The anode of an electroblotter is a 1 mm sheet of titanium grade 2, and 1.5 A must reach its underside. This part makes that connection.

Measure from the anode's underside, downwards. First come 0.5 mm of silicone, then acrylic down to 15 mm, with a 6.5 mm hole through it. Below is free room for an M4 ring lug 0.8 mm thick with a plain washer (0.8 mm), a wave washer (0.5 mm) and a nut (3.2 mm).

Tightening the nut must not squeeze the acrylic or pull on the anode's bed. Nothing may show on the anode's upper face. Buffer may creep along the joint if a seal fails. 300 a year.

A joint to thin titanium that leaves the upper face whole means a weld, and a weld to titanium means titanium. The stud is turned from grade 2, like the sheet, and stud-welded to its underside. The metal also resists buffer. Capacitor-discharge welding is the kind that spares the far face of a 1 mm sheet, and a flat end can't strike its arc. So the upper end has a central tip 0.75 mm in diameter and 0.8 mm long, which burns away in the weld.

The shank is 6 mm in diameter, with 0.25 mm of air all round in its hole. Without the tip it is 16 mm long, so its shoulder stands 1 mm below the acrylic. Washer, lug and nut clamp against that shoulder, metal on metal, and the plastic carries none of the clamping force.

The M4 end is 7 mm long. The washers, lug and nut take 0.8 + 0.8 + 0.5 + 3.2 = 5.3 mm. A 0.5 mm chamfer starts the nut.

CAD program (build123d, mm):

```python
"""Anode stud."""

from build123d import *

ANODE_T = 1
BASE_H = 50
BASE_Z = 2
DECK_Z = BASE_Z + BASE_H
RIM_H = 2
LANE_DEPTH = 5
ROOF_T = 1.5
SEAL_T = 0.5
RECESS_H = ANODE_T + SEAL_T
CHANNEL_PLATE_T = RECESS_H + ROOF_T + LANE_DEPTH
COVER_T = 8
FACE_Z = DECK_Z + RIM_H
UNDER_Z = FACE_Z - CHANNEL_PLATE_T - COVER_T
M4 = 4
STUD_D = 6
STUD_THREAD_L = 7
TIP_D = 0.75  # the tip strikes the welding arc and burns away
TIP_L = 0.8
STUD_Z = UNDER_Z - 1  # its shoulder stands clear of the acrylic
STUD_L = FACE_Z - ANODE_T - STUD_Z
EDGE = 0.5
UP = (Align.CENTER, Align.CENTER, Align.MIN)
DOWN = (Align.CENTER, Align.CENTER, Align.MAX)


def rim(part, z, d):
    """The round edge of diameter d at height z."""
    return [e for e in part.edges().filter_by(GeomType.CIRCLE)
            if abs(e.arc_center.Z - z) < 0.01 and abs(2 * e.radius - d) < 0.01]


with BuildPart() as stud:
    Cylinder(STUD_D / 2, STUD_L, align=DOWN)
    Cylinder(M4 / 2, STUD_L + STUD_THREAD_L, align=DOWN)
    Cylinder(TIP_D / 2, TIP_L, align=UP)
    chamfer(rim(stud, -STUD_L - STUD_THREAD_L, M4), EDGE)

result = stud.part
```
